Outer half of the robot's left thigh. The datum is the hip axis on the seam with the inner half; depths run outward.

At the hip, a 5 mm steel shaft reaches depth 5.2 and the thigh swings on it; a 3.4 mm neck runs on to 7.2. A cover plate hides most of the outer face, and its 7.5 mm sleeve presses in round the neck from depth 5.5 outward. A flanged M2 screw in the neck's end keeps sleeve and thigh on the shaft. A pin on the cover grips in the well of the lower tapping screw, so that the cover can't turn, and a tab on this half lies behind a slot in the cover. The inner half has 3.4 mm spigots for two 2 x 8 mm tapping screws, 3.5 ahead and 13 below, and 10 ahead and 29.5 below. The screws go in from this side.

The knee axis is 7 ahead and 49 below. The shin brings a 17 mm barrel with a 7 mm trunnion, which reaches in to depth 4.2; the barrel has room for a tongue out to 7.3. Two motor wires pass through the knee. A link, 6.5 mm to each side of the seam, moves along the thigh's back. A child's 20 N sideways on the foot gives 1.7 N m at the knee. 60,000 a year.

The knee shapes the lower end. A round tongue, 12.8 mm across and 7 mm deep, goes into the shin's barrel and takes the trunnion in a 7.2 mm hole. It is hollow with 1.5 mm walls, so the wires run through the joint. Round it an arch clears the barrel by at least 0.4 mm.

At the hip a 9.8 mm boss holds two bores in line: 5.2 mm for the shaft up to depth 5.5, then a 7.5 mm well for the cover's sleeve. The step between them is the sleeve's seat.

Both tapping screws' heads lie in wells under the cover, so neither shows. The back is cut away to 6.8 mm from the seam, which leaves the link 0.3 mm at its side.

ABS, injection moulded, suits a hollow shell in this number. The wall is 1.5 mm, and bosses, wells and tongue all draw along the hip axis, without slides.

CAD program (build123d, mm):

```python
"""Left thigh outer. Drawn lying on its seam: x runs to the rear, y up from the floor and z outward, so the hip axis is at (0, 134)."""

import math
from functools import cache
from build123d import *

WALL = 1.5
DRAFT = 1.0
BOSS_DRAFT = 0.6
PLAY = 0.3  # beside the leg link
THIGH_X = 27.5
HIP = (0, 134)
KNEE = (-7, 85)
LINK_OFFSET = (12, 2)  # from hip and knee to the leg link's eyes
FACETED = (0.2, 0.74, 0.1, 0.18, 0.06)
THIGH_ROWS = [(-24.5, 89.5, -21, 91.3, 1.5), (5, 94.5, 3, 95.8, 1.5), (11.5, 112, 7, 113, 8), (17.8, 132, 13, 132, 3), (16.5, 142.5, 11, 140, 4),
              (4, 148.8, 2.5, 145, 5), (-10, 147.3, -6.5, 143, 6), (-20.5, 118, -15.5, 118, 14)]
THIGH_DEPTH = {True: ((95, 13.6), (142, 9.4)), False: 10.5}
THIGH_CHEEK_ROWS = [(-23.2, 90.4, -20, 92, 1.5), (3.6, 95.2, 1.8, 96.8, 1.5), (9.2, 112, 5.4, 112, 4), (10.5, 126, 5.5, 119, 2), (-16.2, 127, -13, 121, 2), (-20, 112, -15.6, 111, 8)]
THIGH_CHEEK_DEPTH = ((95, 17), (122, 15))
THIGH_SCREWS = [(-3.5, 121), (-10, 104.5)]
KNEE_LIP, KNEE_LIP_DEPTH = [(-21.4, 91.4), (-19.5, 91.7), (-18.9, 86.4), (-20.7, 86.2)], 8.5
PELVIS_SWEEP = 15.5  # radius that the thigh keeps clear round the hip
PANEL_SLEEVE = 7.5
PANEL_TAB_OUTLINE = [(2.3, 113.8), (4.8, 113), (7.7, 121.5), (5.3, 122.3)]
LINK_HALF_WIDTH = 6.5
HIP_SHAFT = 5
HIP_PEG = 4.4
HIP_PEG_RADIUS = 10
HIP_FLOOR = 5.5
HIP_WIRE_AT, HIP_WIRE_HOLE = (-6.3, 136.4), 4.6  # passes the motor's plug
HINGES = {"ankle": (23, 24, 12.8, 13, 8, 7), "knee": (17, 17.3, 12.8, 7, 8, 7), "elbow": (15, 11.8, 11.2, 6.4, 6.8, 6)}
PILOT = 1.6
SCREW_HOLE = 2.3
POST = 4.4
SPIGOT = 3.4
WELL = 6.7
WELL_BORE = 4.3
WELL_FLOOR = 2.6
LEVER_X = 12


def turn(point, angle, about=(0, 0)):
    c, s = math.cos(math.radians(angle)), math.sin(math.radians(angle))
    return about[0] + point[0] * c - point[1] * s, about[1] + point[0] * s + point[1] * c


def shifted(point, by):
    return point[0] + by[0], point[1] + by[1]


def depth_at(depth, v):
    if not isinstance(depth, tuple):
        return depth
    (v0, h0), (v1, h1) = depth
    return h0 + (h1 - h0) * (v - v0) / (v1 - v0)


def inward(points):
    """At each corner of an outline, the move that takes both of its edges inward by 1."""
    way = math.copysign(1, sum(a[0] * b[1] - a[1] * b[0] for a, b in zip(points, points[1:] + points[:1])))
    normals = [Vector(a[1] - b[1], b[0] - a[0]).normalized() * way for a, b in zip(points, points[1:] + points[:1])]
    return [(m + n) / (1 + m.dot(n)) for m, n in zip(normals[-1:] + normals, normals)]


def spans(shares, count):
    """Straight runs and blends along a chain of corners, each as its control points (corner, share of the way to the next)."""
    runs = []
    for k, (start, end) in enumerate(shares):
        if start + end < 0.999:
            runs.append([(k, start), (k, 1 - end)])
        if k + 1 < count or len(shares) == count:
            runs.append([(k, 1 - end), (k, 1), ((k + 1) % count, shares[(k + 1) % len(shares)][0])])
    return runs


def skin(rows, depth, style=FACETED, wall=0.0, base=0.0):
    """A half body lofted from its seam to its side face, with every edge blended. With wall: the room inside it."""
    lean, knee, below, above, crown = style
    rim, face = [r[:2] for r in rows], [r[2:4] for r in rows]
    belt = [(a[0] + lean * (b[0] - a[0]), a[1] + lean * (b[1] - a[1])) for a, b in zip(rim, face)]
    rings = [[], [], []]
    for a, b, c, ma, mb, mc in zip(rim, belt, face, inward(rim), inward(belt), inward(face)):
        low, top = depth_at(base, a[1]), depth_at(depth, c[1])
        run = (Vector(c) - Vector(a)).dot(ma.normalized()) / ma.length
        first, second = math.atan2(run * lean, knee * (top - low)), math.atan2(run * (1 - lean), (1 - knee) * (top - low))
        mitre = wall / math.cos((second - first) / 2)
        a = Vector(a) + ma * (wall / math.cos(first))
        b = Vector(b) + mb * (mitre * math.cos((first + second) / 2))
        c = Vector(c) + mc * (wall * math.tan(math.pi / 4 - second / 2))
        rings[0].append(a + Vector(0, 0, depth_at(base, a.Y)))
        rings[1].append(b + Vector(0, 0, low + knee * (top - low) - mitre * math.sin((first + second) / 2)))
        rings[2].append(c + Vector(0, 0, depth_at(depth, c.Y) - wall))
    middle = sum(rings[2], Vector()) / len(rows)
    rings.append([p + (middle - p) * crown for p in rings[2]])
    shares = []
    for a, b in zip(rows, rows[1:] + rows[:1]):
        length = max(math.dist(a[:2], b[:2]), a[4] + b[4])
        length = a[4] + b[4] if a[4] + b[4] > 0.85 * length else length
        shares.append((a[4] / length, b[4] / length))

    def point(ring, corner):
        (i, s), (k, t) = ring, corner
        a, b = (r[k] + (r[(k + 1) % len(r)] - r[k]) * t for r in rings[i:i + 2])
        return a + (b - a) * s

    around, upward = spans(shares, len(rows)), spans([(0, below), (above, above), (1, 0)], 3)[:-1]
    faces = [Face.make_bezier_surface([[point(r, c) for c in run] for r in rise]) for run in around for rise in upward]
    for ring in ((0, 0), (2, 1)):
        faces.append(Face(Wire([Edge.make_bezier(*(point(ring, c) for c in run)) for run in around])))
    return Solid(Shell(faces)).fix()


def peg(at, d, h0, h1, draft=DRAFT):
    """A round form, d across at h0, that narrows toward h1 by its draft (or widens, if that is negative)."""
    plane, length = Plane((*at, h0), x_dir=(0.6, 0.8, 0), z_dir=(0, 0, math.copysign(1, h1 - h0))), abs(h1 - h0)
    return Solid.make_cone(d / 2, d / 2 - length * math.tan(math.radians(draft)), length, plane) if draft else Solid.make_cylinder(d / 2, length, plane)


def inset(points, by):
    return [(p[0] + m.X * by, p[1] + m.Y * by) for p, m in zip(points, inward(points))]


def prism(points, h0, h1, draft=DRAFT, radius=0.0):
    """An outline at h0 with rounded corners, drawn to h1 with its draft."""
    wires = []
    for h, by in ((h0, 0), (h1, abs(h1 - h0) * math.tan(math.radians(draft)))):
        wire = Wire.make_polygon([(*p, h) for p in inset(points, by)])
        wires.append(wire.fillet_2d(radius - by, wire.vertices()) if radius else wire)
    return Solid.make_loft(wires, ruled=True)


def box(u0, u1, v0, v1):
    return [(u0, v0), (u1, v0), (u1, v1), (u0, v1)]


def turned(profile, at=(0, 0)):
    """A profile (radius, h) revolved about the pull."""
    outline = Face(Wire.make_polygon([(at[0] + 0.6 * r, at[1] + 0.8 * r, h) for r, h in profile]))
    return Solid.revolve(outline, 360, Axis((*at, 0), (0, 0, 1)))


def bosses(places, screwed, start=0.0):
    return [peg(at, WELL if screwed else POST, start, 30, -BOSS_DRAFT) for at in places]


def spigots(places, d=SPIGOT, root=0.0, long=0.8):
    return [turned([(0, root + 0.5), (d / 2, root + 0.5), (d / 2 - 0.02, root - long + 0.3), (d / 2 - 0.2, root - long), (0, root - long)], at) for at in places]


def pilot(at, mouth, end, d=PILOT):
    """A cored hole for a screw that cuts its own thread."""
    way = math.copysign(1, end - mouth)
    return peg(at, d + 0.06, mouth - 0.2 * way, end, BOSS_DRAFT)


def screw_ways(places, screwed, deep=6.0, d=PILOT):
    if screwed:
        seat, hole, head = SPIGOT / 2 + 0.03, SCREW_HOLE / 2, WELL_BORE / 2
        return [turned([(0, -0.05), (seat + 0.35, -0.05), (seat, 0.3), (seat, 0.9), (hole, 0.9), (hole + 0.02, WELL_FLOOR), (head, WELL_FLOOR), (head + 0.3, 30), (0, 30)], at) for at in places]
    return [pilot(at, -1.2, deep, d) for at in places]


def arch(name, at, wall=0.0):
    return peg(at, HINGES[name][0] + 1.4 + 2 * wall, 0, 25, -DRAFT)


def tongue(name, at, offset=0.0, wired=True):
    """Solids and hollows of the tongue. A wired one is open to its link and has a notch for the wires."""
    cap, _, d, half, neck, pin = HINGES[name]
    h, u, v = half + offset, *at
    solids = [peg(at, d, 0, h), prism(box(u - neck / 2, u + neck / 2, v + 1, v + cap / 2 + 2), 0, h) & arch(name, at, WALL / 2)]
    side = neck / 2 - WALL
    hollows = [peg(at, d - 2 * WALL, 0, h - WALL), prism(box(u - side, u + side, v + 1, v + cap / 2 + (3.5 if wired else 0)), 0, h - WALL), peg(at, pin + 0.2, h - 2, h + 1, 0)]
    return solids, hollows + [prism(box(u - 1.8, u + 1.8, v - d / 2 - 1, v), 0, 2)] * wired


LINK_TOP, LINK_BOTTOM = shifted(HIP, LINK_OFFSET), shifted(KNEE, LINK_OFFSET)
LINK_LENGTH = math.dist(HIP, KNEE)
LINK_LEAN = -math.degrees(math.atan2(HIP[0] - KNEE[0], HIP[1] - KNEE[1]))
HIP_PEG_AT = shifted(HIP, (0, HIP_PEG_RADIUS))


def along_link(points):
    return [turn(p, LINK_LEAN, LINK_BOTTOM) for p in points]


@cache
def thigh_half(outer):
    depth = THIGH_DEPTH[outer]
    solids, hollows = tongue("knee", KNEE)
    outside, room = skin(THIGH_ROWS, depth) + prism(KNEE_LIP, 0, KNEE_LIP_DEPTH, DRAFT, 0.5), skin(THIGH_ROWS, depth, wall=WALL)
    if outer:
        outside += prism(PANEL_TAB_OUTLINE, 9, depth_at(depth, PANEL_TAB_OUTLINE[0][1]) + 1)
        room -= peg(HIP, PANEL_SLEEVE + 2.3, 0, 20, -BOSS_DRAFT)
        r, well = HIP_SHAFT / 2 + 0.1, PANEL_SLEEVE / 2
        holes = [turned([(0, -1), (r, -1), (r + 0.07, HIP_FLOOR), (well, HIP_FLOOR), (well + 0.1, 15), (0, 15)], HIP)]
    else:
        outside += [skin(THIGH_CHEEK_ROWS, THIGH_CHEEK_DEPTH) - peg(HIP, 2 * PELVIS_SWEEP, 0, 20, -DRAFT),
                    turned([(0, 6), (HIP_PEG / 2 + 0.08, 6), (HIP_PEG / 2 - 0.02, THIGH_X - LEVER_X), (HIP_PEG / 2 - 0.4, THIGH_X - LEVER_X + 0.5), (0, THIGH_X - LEVER_X + 0.5)], HIP_PEG_AT)]
        room += skin(THIGH_CHEEK_ROWS, THIGH_CHEEK_DEPTH, wall=WALL + 0.2) - peg(HIP, 2 * (PELVIS_SWEEP + WALL), 0, 20, -DRAFT)
        room -= peg(HIP, HIP_SHAFT + 3, 0, 20, -BOSS_DRAFT)
        holes = [peg(HIP, HIP_SHAFT + 0.2, 11, -1, -BOSS_DRAFT), peg(HIP_WIRE_AT, HIP_WIRE_HOLE, 5, 15, 0), prism(box(LINK_TOP[0] - 4, 25, LINK_TOP[1] - 6, LINK_TOP[1] + 13), 0, 15)]
    with BuildPart() as half:
        add(outside)
        add(arch("knee", KNEE), mode=Mode.SUBTRACT)
        add(room - [arch("knee", KNEE, WALL), *bosses(THIGH_SCREWS, outer)], mode=Mode.SUBTRACT)
        add(prism(along_link(box(-4.6, 15, 0, LINK_LENGTH + 6.6)), 0, LINK_HALF_WIDTH + PLAY), mode=Mode.SUBTRACT)  # the leg link lies in the open back
        add([*solids, *spigots(THIGH_SCREWS * (not outer))])
        add([*hollows, *holes, *screw_ways(THIGH_SCREWS, outer, 9)], mode=Mode.SUBTRACT)
    return half.part


result = thigh_half(True)
```
